The left wing of our aircraft ends 1,358 mm from the centre line, with a chord of 221 mm. We want an upswept tip there, rising about 110 mm, which a crew fits and removes by hand; 100 a year.

Measure x aft from the wing's leading edge at the root, and z from the chord. The wing offers a tongue, 20 mm wide at x 143, from z 1 to 9.5 and 28 mm long, with an M4 thread in its top 18 mm out. A 10 mm spar tube at x 120, z 5.5 stands out by 42 mm. The thumb screw's head is 14 mm across. In a gust the air presses with 500 Pa on about 0.028 m², some 14 N. It must look after itself in sun, rain and the back of a pick-up.

The shape curves in two directions and has precise sockets inside, and only 100 are needed. Sintered PA12 gives both in one piece without a mould, and paint protects it outdoors.

It is hollow, with walls of about 1.1 mm. The foot round the spar tube and the tongue is left solid. The tube enters a 10.2 mm bore and carries the bending; the tongue, with 0.2 mm of play each side, stops the winglet from turning. The roof of its socket lies on the tongue's top, so the thumb screw clamps face to face and doesn't bend the shell. The screw goes down through an 11 mm boss with a 4.5 mm hole, and its head seats on top.

Three 8 mm holes in the root face let the powder out of the hollow. Once fitted, they are hidden against the wing.

The part in build123d (millimetres):

```python
"""Left winglet."""

import math
from bisect import bisect
from build123d import *

SIDES = (1, -1)  # above, below the chord
PRINT_WALL = 0.9
CHORD = 283
TIP_Y = 1358
TIP_SWEEP = 62
UPPER, LOWER = 0.16, 0.066  # each side of the chord is half a four-digit section of this thickness
SKIN, SEAM = 0.62, 0.07
TUBE, TUBE_D, TUBE_Y = (120, 5.5), 10, (795, 1400)  # outer spar
WINGLET_LOCK, WINGLET_BOSS_Z, TONGUE_W, TONGUE_Z, TONGUE_L = (143, 1376), 17.8, 20, (1, 9.5), 28
WINGLET = [(TIP_Y + 0.3, 0, 0, TIP_SWEEP, CHORD, UPPER, LOWER), (1395, 0, 0, 78, 283, 0.15, 0.066), (1429, 1, 5, 102, 282, 0.135, 0.066),
           (1455, 7, 24, 133, 281, 0.11, 0.066), (1474, 22, 50, 168, 280, 0.09, 0.066), (1485, 46, 70, 200, 281, 0.08, 0.07),
           (1493, 76, 77, 229, 286, 0.08, 0.075), (1498, 102, 79, 252, 291, 0.08, 0.08), (1500, 112, 79, 266, 292, 0.08, 0.08)]
KNOB_D = 14


def block(x, y, z, mode=Mode.ADD, at=Location()):
    """A box between these limits, on the piece being built."""
    with Locations(at * Pos(sum(x) / 2, sum(y) / 2, sum(z) / 2)):
        Box(abs(x[1] - x[0]), abs(y[1] - y[0]), abs(z[1] - z[0]), mode=mode)


def boss(d, start, end, mode=Mode.ADD, at=Location()):
    """A cylinder from one point to another, on the piece being built."""
    way = Vector(end) - Vector(start)
    with Locations(at * Plane(origin=start, z_dir=way).location):
        Cylinder(d / 2, way.length, align=(Align.CENTER, Align.CENTER, Align.MIN), mode=mode)


def bore(d, start, end, at=Location()):
    boss(d, start, end, Mode.SUBTRACT, at)


def steps(start, end, count):
    return [start + (end - start) * k / count for k in range(count + 1)]


def curve(points):
    return Edge.make_spline([Vector(p) for p in points], parameters=list(range(len(points))))


def closed(*edges):
    """A wire through these edges in turn, with straight lines across the gaps."""
    links = [(a @ 1, b @ 0) for a, b in zip(edges, edges[1:] + edges[:1])]
    return Wire([e for edge, (a, b) in zip(edges, links) for e in ([edge, Edge.make_line(a, b)] if (a - b).length > 1e-4 else [edge])])


def fair(knots, values):
    """The natural cubic spline through these values: a draughtsman's batten."""
    n, h = len(knots), [b - a for a, b in zip(knots, knots[1:])]
    pivot, load, bend = [1.0] * n, [0.0] * n, [0.0] * n
    for i in range(1, n - 1):
        carry = h[i - 1] / pivot[i - 1] if i > 1 else 0
        pivot[i] = 2 * (h[i - 1] + h[i]) - carry * h[i - 1]
        load[i] = 6 * ((values[i + 1] - values[i]) / h[i] - (values[i] - values[i - 1]) / h[i - 1]) - carry * load[i - 1]
    for i in range(n - 2, 0, -1):
        bend[i] = (load[i] - h[i] * bend[i + 1]) / pivot[i]

    def at(s):
        i = min(max(bisect(knots, s) - 1, 0), n - 2)
        b = (s - knots[i]) / h[i]
        return (1 - b) * values[i] + b * values[i + 1] + (((1 - b) ** 3 - 1 + b) * bend[i] + (b ** 3 - b) * bend[i + 1]) * h[i] ** 2 / 6
    return at


def foil(f):
    """Half thickness of a four-digit section of unit thickness, at this share of its chord."""
    return 5 * (0.2969 * math.sqrt(f) - 0.126 * f - 0.3516 * f ** 2 + 0.2843 * f ** 3 - 0.1036 * f ** 4)


def foil_side(nose, tail, depth, edge, wall=0.0, count=16):
    """Points (x, height) from the leading to the trailing edge, one wall in; edge: the height left at the trailing edge."""
    def outer(t):
        return Vector(nose + (tail - nose) * t * t, depth * foil(t * t) + edge * t * t)
    points = []
    for t in steps(0, 1, count):
        way = (outer(t + 1e-4) - outer(t)).normalized() if t else Vector(0, 1)
        points.append(outer(t) + Vector(way.Y, -way.X) * wall)
    return [(p.X, p.Y) for p in points[:-1]] + [(tail, edge - wall)]


def foil_outline(nose, tail, above, below, edge, wall=0.0, droop=0.0):
    """A closed section in the XZ plane; a room inside it ends where it would grow thinner than 1.2."""
    if wall > 0:
        end = max(f for f in steps(0.3, 1, 140) if (above + below) * foil(f) + 2 * edge * f >= 2 * wall + 1.2)
        sides = [[(nose + 2 * wall + (end * (tail - nose) - 2 * wall) * t * t, (depth * foil(end * t * t) + edge * end * t * t) - wall * min(3 * t, 1))
                  for t in steps(0, 1, 16)] for depth in (above, below)]
    else:
        sides = [foil_side(nose, tail, depth, edge, wall) for depth in (above, below)]
    top, bottom = ([(x, 0, up * z - droop * ((x - nose) / (tail - nose)) ** 3) for x, z in side] for up, side in zip(SIDES, sides))
    return closed(curve(top[::-1]), curve(bottom))


def make_right_winglet():
    """Sintered and hollow"""
    run = [0]
    for a, b in zip(WINGLET, WINGLET[1:]):
        run.append(run[-1] + math.dist(a[:2], b[:2]))
    battens = [fair(run, column) for column in zip(*WINGLET)]

    def section(s, wall):
        y, z, cant, nose, tail, above, below = (batten(s) for batten in battens)
        return Location((0, y, z), (cant if s else 0, 0, 0)) * foil_outline(nose, tail, above * (tail - nose), below * (tail - nose), SKIN, wall)
    x, y = WINGLET_LOCK
    with BuildPart() as room:
        add(Solid.make_loft([section(s, PRINT_WALL + 0.2) for s in steps(1.5, run[-3], 16)]))
        block((TUBE[0] - 7, x + TONGUE_W / 2 + 2), (TIP_Y - 1, TIP_Y + TONGUE_L + 2), (-1.5, 30), Mode.SUBTRACT)
        block((TUBE[0] - 7, TUBE[0] + 7), (TIP_Y - 1, TUBE_Y[1] + 2), (-20, 30), Mode.SUBTRACT)
    with BuildPart() as winglet:
        add(Solid.make_loft([section(s, -SEAM) for s in steps(0, run[-1], 22)]))
        add(room.part, mode=Mode.SUBTRACT)
        boss(KNOB_D - 3, (x, y, 12), (x, y, WINGLET_BOSS_Z))
        block((x - TONGUE_W / 2 - 0.2, x + TONGUE_W / 2 + 0.2), (TIP_Y - 1, TIP_Y + TONGUE_L + 0.5), (TONGUE_Z[0] - 0.3, TONGUE_Z[1]), Mode.SUBTRACT)
        bore(4.5, (x, y, 5), (x, y, 30))
        bore(TUBE_D + 0.2, (TUBE[0], TIP_Y - 1, TUBE[1]), (TUBE[0], TUBE_Y[1] + 0.5, TUBE[1]))
        for at in (92, 180, 205):
            bore(8, (at, TIP_Y - 1, 3.5), (at, TIP_Y + 4, 3.5))  # lets the powder out
    return winglet.part


make = make_right_winglet

with BuildPart() as left:
    add(make())
    mirror(about=Plane.XZ, mode=Mode.REPLACE)

result = left.part
```
